Two upright rods guide the lifting carriage of a vacuum manipulator. Please design the rod; we need 200 a year.

Measure from the floor of its lower seat. That seat is a 19.05 H7 bore, 5 mm deep, in a steel foot. The upper seat, also 19.05 H7 and 2.5 mm deep, is in an aluminium bridge, and its floor lies at 141.3 mm. Both floors may be drilled on the rod's axis. A bronze sleeve with a 19.05 H7 bore, 76.2 mm long, slides between 10 and 137 mm.

With the unit on its side, the lower end sees up to 17 N m of bending and must stay seated. The bridge also carries the lifting screw, so the two rods must not tilt it. The rods work greased, in air, and are baked at 200 °C.

A bronze sleeve under side load wants a hard, smooth rod that won't rust after its grease has been baked. That points to 440C, turned, induction hardened and ground to 19.02 mm, which leaves 0.03 mm to run. Bending is mild: 17 N m on a section modulus of 675 mm³ is 25 MPa.

Keeping the lower end seated decides the fastening. Its end face starts to lift unless a screw pulls with about 6 kN. A stainless M6 gives hardly more than that, while an M8 gives about 11 kN. So the lower end is tapped M8 and the upper one, which only holds the bridge, M6. Both threads are 17 mm deep and countersunk.

The length is 141.3 mm. The two rods of a column are ground side by side, within 0.01 mm, because a difference between them would tilt the bridge. Chamfers of 0.5 mm lead the ends into their seats.

The part in build123d (millimetres):

```python
"""Guide rod."""

from math import radians, tan
from build123d import *

PLATE = 12.7
EDGE, BREAK = 0.5, 0.3  # chamfers on flanges and shafts, and on seats and small pieces
DRILL_POINT = 140
RUN = 0.03  # play of a running fit, off the shaft
PITCH = {3: 0.5, 4: 0.7, 5: 0.8, 6: 1.0, 8: 1.25}
FOOT_Z = 0.5
FOOT_T = 19
FOOT_TOP = FOOT_Z + FOOT_T
FOOT_SEAT = 5
ROD_D = 19.05
BRIDGE_TOP = 166
BRIDGE_Z = BRIDGE_TOP - PLATE
BRIDGE_SEAT, ROD_TAP = 2.5, 17
ROD_Z = FOOT_TOP - FOOT_SEAT
ROD_L = BRIDGE_Z + BRIDGE_SEAT - ROD_Z
UP = (0, 0, 1)
DOWN = (0, 0, -1)
ON_BASE = (Align.CENTER, Align.CENTER, Align.MIN)


def drill(places, way, d, depth):
    with Locations(*[Plane(p, z_dir=way) for p in places]):
        Cylinder(d / 2, depth, align=ON_BASE, mode=Mode.SUBTRACT)


def countersink(places, way, d):
    with Locations(*[Plane(p, z_dir=way) for p in places]):
        Cone(d / 2, d / 4, d / 4, align=ON_BASE, mode=Mode.SUBTRACT)


def tap_blind(places, way, size, depth):
    """A thread at its major diameter; the tap drill goes three pitches deeper."""
    drill(places, way, round(size - PITCH[size], 1), depth + 3 * PITCH[size])
    drill(places, way, size, depth)


def tap_end(z, way, size):
    """A countersunk thread in the end of a rod."""
    tap_blind([(0, 0, z)], way, size, ROD_TAP)
    countersink([(0, 0, z)], way, size + 2 * BREAK)
    core_r = round(size - PITCH[size], 1) / 2
    with Locations(Plane((0, 0, z), z_dir=way).offset(ROD_TAP + 3 * PITCH[size])):
        Cone(core_r, 0, core_r / tan(radians(DRILL_POINT / 2)), align=ON_BASE, mode=Mode.SUBTRACT)


def rims(part, d):
    """The circular edges of that diameter."""
    return part.edges().filter_by(GeomType.CIRCLE).filter_by(lambda edge: abs(2 * edge.radius - d) < 1e-3).sort_by(Axis.Z)


with BuildPart() as rod:
    Cylinder((ROD_D - RUN) / 2, ROD_L, align=ON_BASE)
    chamfer(rims(rod, ROD_D - RUN), EDGE)
    tap_end(0, UP, 8)
    tap_end(ROD_L, DOWN, 6)

result = rod.part
```
